Fourteen control terminal blocks hang in a row at the top of a switchgear cradle. Design the bar that carries them and the plastic panel in front of them.

Take heights from the edge on which the blocks hang, and x from the middle.

- Two steel brackets face each other at x = ±165.5; their faces reach from above that edge to 13 below it.
- The blocks fill the middle 154 mm. Their hooks reach 12 down behind the bar and leave it 3.3 mm of thickness.
- The panel lies flat against the bar's front, and has screw holes for M4 at x = ±130.5, 28 below the edge.
- Moving covers pass 38.5 below the edge.

An electrician may push a block to the rear with 50 N. Indoors, dry. We build 20,000 a year.

A flat bar does all of this, so I blank it from 3 mm S235 sheet: 331 long, to meet both brackets, and 37 high. That leaves 0.3 mm in the blocks' hooks and 1.5 mm over the moving covers.

The height gives the panel's screws metal all round, since they sit 9 mm above the lower edge. Their two holes are tapped M4 in the bar itself, which saves nuts behind it.

Pushed in the middle with 50 N, and taken as merely resting at its ends, the bar sees 50 × 331/4 = 4140 N mm on a section modulus of 55 mm³, or 75 MPa. S235 bears that without a fold or rib, and a fold along the top edge would be in the way of the hooks. Its ends are welded to the brackets, which stiffens it further, and the three are zinc plated together.

The part in OpenSCAD (millimetres):

```openscad
// Terminal rail. A flat bar behind the panel (the "beam" below), welded between the two brackets.
// Y is up, and the edge on which the blocks hang is at Y = 424. Z = 0 is the bar's rear face.

$fn = 96;

eps = 0.01;
SIDES = [-1, 1];
SHEET = 3;
SIDE_IN = 168;
BRACKET_SHEET = 2.5;
BEAM_Z = [387, 428.8];
BEAM_SCREWS = [for (s = SIDES) [s * 130.5, 396]];
MODULE_SEAT = 424;

half = SIDE_IN - BRACKET_SHEET;

difference() {
    translate([-half, BEAM_Z[0], 0])
        cube([2 * half, MODULE_SEAT - BEAM_Z[0], SHEET]);
    for (p = BEAM_SCREWS)
        translate([p[0], p[1], -eps])
            cylinder(d = 4, h = SHEET + 2 * eps);
}
```
